On top of a drone's fuselage sits a flat night light. It needs a mount that joins it to the curved skin. The datum is the point on the skin at the light's centre.

- Light: disc 30 mm across, 1.5 mm thick, fixed with adhesive. Its top should lie flush with the mount.
- Skin: almost straight lengthwise. Across, it falls about 0.5 mm at 17 mm from the centre.
- Lead: comes up through a 5 mm hole in the skin, 8 mm to the left of the centre.
- The mount is bonded to the skin and painted with it.
- It stands in a 20 m/s airflow, so it should be as low as possible.
- Only air loads; rain and sun, -20 to 60 °C.
- Yearly need: 100.

A flat disc on a crowned skin leaves a gap that changes round its edge. The mount is that gap made solid. I print it in PA12 powder, which gives the underside the skin's own curve, less 0.2 mm for glue, without a tool.

The disc lies in a 30.4 mm recess, 1.5 mm deep, so its top is flush with the rim. The recess floor is 1.2 mm above the skin. After the bond line, 1 mm of nylon is left at the centre, and slightly more at the sides where the skin falls away. The whole mount therefore stands only 2.7 mm high.

The outside is 34 mm across. This leaves a rim of 1.8 mm, with a 0.6 mm chamfer on its top edge toward the airflow. A 5 mm hole, 8 mm to the left, continues the skin's hole for the lead.

The model, in CadQuery:

```python
"""Light bezel. Follows the back, and holds the night light flush.

Drawn in the aircraft's coordinates: x to the left, y aft, z up. The point on the skin at the light's centre is x = 0, y = 117, z = 272.8.
"""

import math
import cadquery as cq

FILL = 0.2  # bond line between the mount and the skin
SOCKET_GAP = 0.2  # bond line in a printed socket
HULL = [(-358, 7, 140, 154, 2), (-338, 32, 123, 171, 2.1), (-290, 62, 106, 200, 2.25), (-200, 90, 95, 234, 2.4), (-100, 101, 92, 257, 2.4),
        (0, 103, 92, 268, 2.4), (130, 99, 93, 273, 2.4), (270, 87, 103, 271, 2.35), (420, 68, 131, 266, 2.3), (570, 48, 167, 262, 2.2),
        (700, 34, 196, 262, 2.1), (800, 28, 209, 264, 2), (902, 25, 215, 265, 2)]
NOSE = HULL[0][0]
NOSE_TIP = NOSE - 1  # where the nose would close to a point
SECTIONS = 30
CONE_Y = 660
LIGHT_Y = 117
LIGHT_D = 30
LIGHT_T = 1.5
LIGHT_SEAT = 1.2
LEAD_X = 8
LEAD_HOLE = 5


def curve(points, periodic=False):
    return cq.Edge.makeSpline([cq.Vector(p) for p in points], periodic=periodic, parameters=list(range(len(points) + periodic)))


def oval_points(y, half, low, mid, high, full, count=24):
    points = []
    for k in range(count):
        c, s = math.cos(2 * math.pi * k / count), math.sin(2 * math.pi * k / count)
        r = (abs(c) ** full + abs(s) ** full) ** (-1 / full)
        points.append((half * c * r, y, mid + s * r * (high - mid if s > 0 else mid - low)))
    return points


def oval(y, *sizes):
    """A cross-section at y from half width, belly, middle, back and fullness."""
    return cq.Wire.assembleEdges([curve(oval_points(y, *sizes), periodic=True)])


def hull_row(y):
    """Half width, belly, back and fullness at y, on fair curves through the rows."""
    us, u = [math.sqrt(r[0] - NOSE_TIP) for r in HULL], math.sqrt(y - NOSE_TIP)
    k = max(i for i in range(len(us) - 1) if us[i] <= u or i == 0)
    h, row = us[k + 1] - us[k], []
    t = (u - us[k]) / h
    for c in range(1, 5):
        rates = [(b[c] - a[c]) / (q - p) for a, b, p, q in zip(HULL, HULL[1:], us, us[1:])]
        slopes = [rates[0], *((a * (r - q) + b * (q - p)) / (r - p) for a, b, p, q, r in zip(rates, rates[1:], us, us[1:], us[2:])), rates[-1]]
        row.append((1 + 2 * t) * (1 - t) ** 2 * HULL[k][c] + t * (1 - t) ** 2 * h * slopes[k] + t * t * (3 - 2 * t) * HULL[k + 1][c] + t * t * (t - 1) * h * slopes[k + 1])
    return row


def hull_sizes(y, depth=0.0):
    """Half width, belly, middle, back and fullness, so deep under the outside."""
    row = hull_row(y)
    inset = [min(depth * math.hypot(1, (b - a) / 0.2), depth + 1.6) for a, b in zip(row, hull_row(y + 0.2))]
    low, high = row[1] + inset[1], row[2] - inset[2]
    return row[0] - inset[0], low, (low + high) / 2, high, row[3]


def hull_z(x, y):
    half, _, mid, high, full = hull_sizes(y)
    return mid + (high - mid) * (1 - abs(x / half) ** full) ** (1 / full)


def on_hull(x, y):
    """A place on the back, with z straight out of the skin."""
    z = hull_z(x, y)
    normal = cq.Vector(z - hull_z(x + 0.1, y), z - hull_z(x, y + 0.1), 0.1)
    return cq.Plane((x, y, z), cq.Vector(0, 1, 0).cross(normal), normal)


def hull_stations():
    """They crowd toward the nose; the last but one lies at CONE_Y."""
    a, b = math.sqrt(NOSE - NOSE_TIP), math.sqrt(CONE_Y - NOSE_TIP)
    return [NOSE_TIP + (a + (b - a) * k / SECTIONS) ** 2 for k in range(SECTIONS + 2)]


def hull(depth=0.0):
    """The fuselage as one solid, so deep under the outside."""
    return cq.Solid.makeLoft([oval(y, *hull_sizes(y, depth)) for y in hull_stations()])


LIGHT = cq.Workplane(on_hull(0, LIGHT_Y)).workplane(offset=LIGHT_SEAT).plane

socket = cq.Workplane(LIGHT).circle(LIGHT_D / 2 + SOCKET_GAP).extrude(2 * LIGHT_T)
lead_hole = cq.Workplane(LIGHT).center(LEAD_X, 0).circle(LEAD_HOLE / 2).extrude(10, both=True)

bezel = (
    cq.Workplane(LIGHT)
    .workplane(offset=LIGHT_T)
    .circle(LIGHT_D / 2 + 2)
    .extrude(-8)
    .edges(">Z")
    .chamfer(0.6)
    .cut(socket)
    .cut(lead_hole)
    .cut(cq.Workplane(obj=hull(-FILL)))
)

result = bezel
```
